The cutting unit of a robotic mower floats on two parallel links. This fixed part holds the links' front pins. Datum: the cutting disc's axis, x forward; z from the lawn.

- Pins: 4 mm, 50 mm long, across the mower at x 104.4, z 114.0 and z 146.0. They are fixed in the links and must turn here.
- Links: 40 mm wide, with 9 mm eyes; they swing from 17° below level to 7° above.
- Floor: four 8 mm bosses with 3.1 mm pilot holes at x 86 and 108, y ±33, and two 3.6 mm pegs at x 97, y ±33; boss faces at z 104.
- Load: 180 N along the links, pushing at one pin and pulling at the other.
- Clear of the moving unit, which ends at x 77, a circuit board from x 114, and the lid at z 154.
- Damp air, no grease.
- 100,000 a year.

The links push at one pin and pull at the other, which makes a couple of 180 N × 32 mm = 5.8 N m that tries to tip the part off its bosses. So the shape is two upright cheeks on wide feet, joined by a cross wall at the front.

The cheeks are 4 mm thick at the foot and thin upward by the mould's draft. At the lower pin they stand 40.6 mm apart, which guides the link with 0.3 mm on each side; at the upper pin it is nearly 0.6 mm. At the lower pin they are about 30 mm deep, and the couple bends them with only 5 MPa. They taper upward on the side of the moving unit.

The pins turn in 4.2 mm holes with lead-ins on the outside, where they are pushed in. Glass-filled nylon suits a slow, dry pivot. Two slides core these holes in the mould, so no drilling is needed.

The feet are 3 mm thick. The pegs place the part, and four screws hold it; the couple pulls about 130 N on each of two.

The part in CadQuery (millimetres):

```python
"""Link bracket."""

import math
import cadquery as cq

WALL = 3
DRAFT = 0.5
CLEAR = 4.5
LEAD_IN = 0.3
LINK_L = 36
LINK_DROOP = 17
LINK_PIN = (4, 50)
LINK_X = 70
LINK_Z = (103.5, 135.5)
CHEEK = (20.2, 24.2)
BRACKET_X, BRACKET_Z, BRACKET_Y, BRACKET_SCREWS_X, PEG_D = (80, 113), 104, 33, (86, 108), 3.6  # ahead of the disc


def pairs(places):
    return [(x, side * y) for x, y in places for side in (-1, 1)]


def block(x0, x1, y0, y1, height):
    """A rectangular block standing on BRACKET_Z and narrowing upward by the draft."""
    return (
        cq.Workplane("XY", origin=((x0 + x1) / 2, (y0 + y1) / 2, BRACKET_Z))
        .rect(x1 - x0, abs(y1 - y0))
        .extrude(height, taper=DRAFT)
    )


def round_bore(d, z0, z1):
    """With a lead-in at both ends."""
    r = d / 2
    return (
        cq.Workplane("XZ")
        .polyline([(0, z0), (r + LEAD_IN, z0), (r, z0 + LEAD_IN), (r, z1 - LEAD_IN), (r + LEAD_IN, z1), (0, z1)])
        .close()
        .revolve(360, (0, 0), (0, 1))
    )


BRACKET_SCREWS = pairs([(x, BRACKET_Y) for x in BRACKET_SCREWS_X])
BRACKET_PEGS = pairs([(sum(BRACKET_SCREWS_X) / 2, BRACKET_Y)])
# the links' pins on the bracket
PIVOT_X = LINK_X + LINK_L * math.cos(math.radians(LINK_DROOP))
PIVOT_RISE = LINK_L * math.sin(math.radians(LINK_DROOP))


def pin_hole(x, z):
    """A link's pin turns in this hole through the two cheeks, which have a lead-in outside."""
    outside, r = CHEEK[1], LINK_PIN[0] / 2 + 0.1
    return (
        cq.Workplane("XY", origin=(x, 0, z))
        .polyline([
            (0, -outside), (r + 0.6, -outside), (r, 0.6 - outside),
            (r, outside - 0.6), (r + 0.6, outside), (0, outside),
        ])
        .close()
        .revolve(360, (0, 0), (0, 1))
    )


def make_link_bracket():
    (near, far), top = BRACKET_X, LINK_Z[1] + PIVOT_RISE + 5.5
    rake = (
        cq.Workplane("XZ")
        .polyline([(near, BRACKET_Z + WALL), (PIVOT_X - 6, top + 1), (near - 1, top + 1), (near - 1, BRACKET_Z + WALL)])
        .close()
        .extrude(30, both=True)
    )

    bracket = block(far - WALL, far, -CHEEK[0] - 1, CHEEK[0] + 1, top - BRACKET_Z)
    for side in (-1, 1):
        cheek = block(near, far, side * CHEEK[0], side * CHEEK[1], top - BRACKET_Z).cut(rake)
        flange = block(near, far, side * (CHEEK[0] + 1), side * (BRACKET_Y + 6), WALL)
        bracket = bracket.union(cheek).union(flange)

    for z in LINK_Z:
        bracket = bracket.cut(pin_hole(PIVOT_X, z + PIVOT_RISE))
    for x, y in BRACKET_SCREWS:
        screw = cq.Workplane("XY", origin=(x, y, BRACKET_Z - 1)).circle(CLEAR / 2).extrude(WALL + 2, taper=DRAFT)
        bracket = bracket.cut(screw)
    for x, y in BRACKET_PEGS:
        bracket = bracket.cut(round_bore(PEG_D + 0.2, BRACKET_Z, BRACKET_Z + WALL).translate((x, y, 0)))
    return bracket


result = make_link_bracket()
```
